A hydraulic ram drives the jaw of a combat robot through a clevis. The pin that joins them must come out by hand for service.

- Clevis: 24 mm wide, with a central slot of 10.1 mm and 12.7 mm holes in both cheeks.
- Jaw lever: hardened steel, 9.53 mm thick, with a 12.7 mm bore, in the slot.
- Force: 7 kN pushing and 5.7 kN pulling, many times in a bout.
- The lever swings slowly on the greased pin.
- Shocks from any side must not work it loose.
- Mass is tight. One a year.

With 7 kN on the lever, each cheek takes 3.5 kN on an arm of about 6.1 mm, so the pin bends with 21.5 N m. At 12.65 mm outside and 9.5 mm inside, the section modulus is 135 mm³ and the stress 159 MPa. That is low for heat-treated 42CrMo4, so the hollow pin costs no needed strength and saves more than half the shank's weight.

The pin is turned with its head, hardened, and ground to leave 0.05 mm in the 12.7 mm bores: a greased slip fit that goes in by hand. The 15.5 mm head, 2 mm thick, stops it on one cheek. On the other side a standard retaining ring for a 1/2 inch shaft sits in a groove 11.89 mm across, which starts 24.2 mm from the head, just clear of the clevis. The shank is 37 mm long and stands 13 mm out past the clevis, with a 0.5 mm lead at its end.

The model, in build123d:

```python
"""Rod pin."""

from build123d import *

CIRCLIP_GROOVE_D = 11.89
CIRCLIP_GROOVE = 1.1
PIN_D = 12.65
PIN_LEAD = 0.5
ROD_PIN_BORE, ROD_PIN_OUT = 9.5, 25
SIDE_PLAY = 0.2
PIN_HEAD_D = 15.5
PIN_HEAD = 2
CLEVIS_SIDE = 24
UP = (Align.CENTER, Align.CENTER, Align.MIN)


def turned(points):
    """The half section of a round piece, from (diameter, z) pairs."""
    return Face(Wire.make_polygon([(d / 2, 0, z) for d, z in points]))


def ring(outside, bore, length, lead=0.0, bore_lead=0.0):
    with BuildPart() as part:
        Cylinder(outside / 2, length, align=UP)
        Cylinder(bore / 2, length, align=UP, mode=Mode.SUBTRACT)
        for d, size in ((outside, lead), (bore, bore_lead)):
            if size:
                chamfer(part.edges().filter_by(GeomType.CIRCLE).filter_by(lambda edge: abs(edge.radius - d / 2) < 0.01), size)
    return part.part


def groove(d, start, width):
    return Pos(0, 0, start) * ring(PIN_HEAD_D, d, width)


ROD_PIN_GROOVE = (CIRCLIP_GROOVE_D, CLEVIS_SIDE + SIDE_PLAY, CIRCLIP_GROOVE)  # diameter, start from the head's underside at z = 0, and width
ROD_PIN_LENGTH = CLEVIS_SIDE / 2 + ROD_PIN_OUT
bore = ROD_PIN_BORE
length = ROD_PIN_LENGTH
clip_groove = ROD_PIN_GROOVE

with BuildPart() as part:
    revolve(turned([(bore, -PIN_HEAD), (PIN_HEAD_D, -PIN_HEAD), (PIN_HEAD_D, 0), (PIN_D, 0), (PIN_D, length - PIN_LEAD), (PIN_D - 2 * PIN_LEAD, length), (bore, length)]), Axis.Z)
    add(groove(*clip_groove), mode=Mode.SUBTRACT)

result = part.part
```
